A light arm pushes thin strips, and is itself drawn along only by a small magnet, which lets go if a strip sticks. This part sits between the arm and its guide block and holds the magnet. Dimensions are from the middle of the block's top face, x along the travel.

- Guide block: 42 x 32 mm, M3 threads 4 mm deep at x ±10, y ±12.5.
- The arm's flat underside lies 14 mm above the block. The arm is 8 mm thick there, and the same M3 x 25 screws hold both.
- Magnet: 8 mm diameter, 12 mm long, glued in. It points along +x, 7 mm up at y 0, and its face must be at x 16, where a steel tab meets it.
- The magnet holds 4 N.
- A slider passes at y 23.
- Speed is 150 mm/s. Build quantity is 80 a year.

The seat is a spacer first: 14 mm thick, so the arm lies at its height, with four 3.4 mm holes for the long screws. Through 8 mm of arm and 14 mm of seat they reach 3 mm into the block and don't bottom in its 4 mm threads.

I mill it from 6061-T6 bar, 30 x 34 mm, and anodise it. It weighs under 40 g. That matters because the magnet has to start and stop everything on the arm with its 4 N.

The magnet lies in a blind bore of 8.1 mm, 11 mm deep, from the +x face at mid-height. The bore's floor sets the magnet's position without a gauge: it stands 1 mm proud, so its face is at x 16 and the tab touches the magnet, never the seat. The 0.1 mm of play takes the glue. Almost 7 mm of metal stays between the bore and the screw holes. At 17 mm half width the seat clears the slider by 6 mm.

The model, in CadQuery:

```python
"""Arm seat."""

import cadquery as cq

CLEARANCE = {3: 3.4, 4: 4.5, 5: 5.5, 6: 6.6, 8: 9, 10: 11}
RODLESS_TOP = 30
MINI_BLOCK = (42, 32, 16)
MINI_HOLES = (10, 12.5)
ARM_SEAT_HALF = (15, 17)
ARM_SEAT_T = RODLESS_TOP - MINI_BLOCK[2]
MAGNET_D = 8
MAGNET_L = 12
MAGNET_PROUD = 1

seat = (
    cq.Workplane("XY")
    .rect(2 * ARM_SEAT_HALF[0], 2 * ARM_SEAT_HALF[1])
    .extrude(ARM_SEAT_T)
    .faces(">Z")
    .workplane(origin=(0, 0, ARM_SEAT_T))
    .rarray(2 * MINI_HOLES[0], 2 * MINI_HOLES[1], 2, 2)
    .hole(CLEARANCE[3])
)

magnet = (
    cq.Workplane("YZ", origin=(ARM_SEAT_HALF[0], 0, ARM_SEAT_T / 2))
    .circle((MAGNET_D + 0.1) / 2)
    .extrude(-(MAGNET_L - MAGNET_PROUD))
)

result = seat.cut(magnet)
```
